In an oven's electrical bay, an oval capacitor of 150 g is held against the rear wall by a steel strap 20 mm wide, and this pad must stop it from rattling or sliding. Between the capacitor's flat face and the strap there is a gap of 2 mm. The flat is 18 high and 70 long, with the strap across its middle, and beyond the flat the case curves away. The bay is warm and dry, with vibration from a fan and transformer, and the pad has to stay in place while the strap is screwed down. Each of the 200,000 ovens a year takes one.

Something soft has to fill a gap that varies with the capacitor and the strap. Adhesive foam does this: it sticks to the parts while they are fitted, and its spring keeps the capacitor pressed against the wall.

It is 3 mm thick, so the 2 mm gap squeezes it by a third; a pad as thin as the gap would press on nothing.

At 18 × 18 mm it covers the full height of the flat and stays 1 mm inside each edge of the strap. The corners have a radius of 2 mm, so that they don't peel. It is cut from sheet on a steel-rule die.

CAD program (FreeCAD, mm):

```python
"""Capacitor pad. Foam tape, which the strap squeezes by a third."""

import FreeCAD as App
import Part
from FreeCAD import Vector

PAD = (18, 18, 3)

pad = Part.makeBox(*PAD, Vector(-PAD[0] / 2, -PAD[1] / 2, 0))
upright = [
    e for e in pad.Edges
    if abs(e.Vertexes[0].Z - e.Vertexes[1].Z) > 1e-6
]
result = pad.makeFillet(2, upright)

Part.show(result)
```
